Design the sliding rod of a miniature tilt cylinder; a year's models take 6,000, two each. Distances run from the axis of the pin at its foot.

The foot turns on a 0.8 mm pin in a slot 1.3 wide, whose floor is 1.25 behind the pin, and swings about 70 degrees there. The other end slides in a bore of 1.25. The bore's mouth is 1.84 away with the cylinder shut and 9.34 with it fully out. The bore runs straight for 9.93 from its mouth and ends in a 118 degree drill point. The rod must bottom there exactly when the cylinder is shut, since that is the model's tilt stop.

Bottoming pushes with 18 N. A finger on the cylinder's top puts 7.4 N across the foot with the rod fully out. The rod should shine like a chromed one and keep doing so under bare hands.

Bending decides the material. Fully out, 7.4 N acts 9.34 mm from the bore's mouth. On a 1.1 mm rod that is 7.4 × 9.34 / (π × 1.1³ / 32) = 530 MPa, so the rod is 23MnB4, hardened to 38 HRC. The diameter leaves 0.15 play in the bore.

The length follows from the stop: 1.84 + 9.93 puts the end of the straight bore at 11.77. The tip narrows to 0.8 and enters the drill's cone by 0.13, which makes 11.9.

A ball of 2.1 is headed on the wire, ground flat to 1.15 and drilled 0.9. Being round about the pin, the eye keeps 0.2 from the slot's floor at every angle, and it has 0.075 on each side. Some 0.4 of metal stays round the hole at the flats.

Nickel plating, 5 µm thick, gives the bright finish and resists fingerprints.

The model, in FreeCAD:

```python
"""Tilt rod."""

import FreeCAD as App
import Part
from FreeCAD import Vector

BREAKOUT = 0.3  # a drill runs so far past a through hole
EYE_R = 1.05
ROD_D, ROD_EYE_T = 1.1, 1.15
ROD_LENGTH, ROD_POINT, ROD_HOLE = 11.9, (0.8, 0.15), 0.9
X = Vector(1, 0, 0)
THROUGH = 12  # more than any half size


def eyed_rod(across, long, point, eye_r, eye_t):
    """A rod along z, with a ball at its foot that is ground flat on both sides."""
    ball = Part.makeSphere(eye_r)
    slab = Part.makeBox(eye_t, THROUGH, THROUGH, Vector(-eye_t / 2, -THROUGH / 2, -THROUGH / 2))
    eye = ball.common(slab)
    shank = Part.makeCylinder(across / 2, long - point[1])
    tip = Part.makeCone(across / 2, point[0] / 2, point[1], Vector(0, 0, long - point[1]))
    return eye.multiFuse([shank, tip]).removeSplitter()


casting = eyed_rod(ROD_D, ROD_LENGTH, ROD_POINT, EYE_R, ROD_EYE_T)
hole = Part.makeCylinder(ROD_HOLE / 2, ROD_EYE_T + 2 * BREAKOUT, Vector(-ROD_EYE_T / 2 - BREAKOUT, 0, 0), X)

result = casting.cut(hole)
Part.show(result)
```
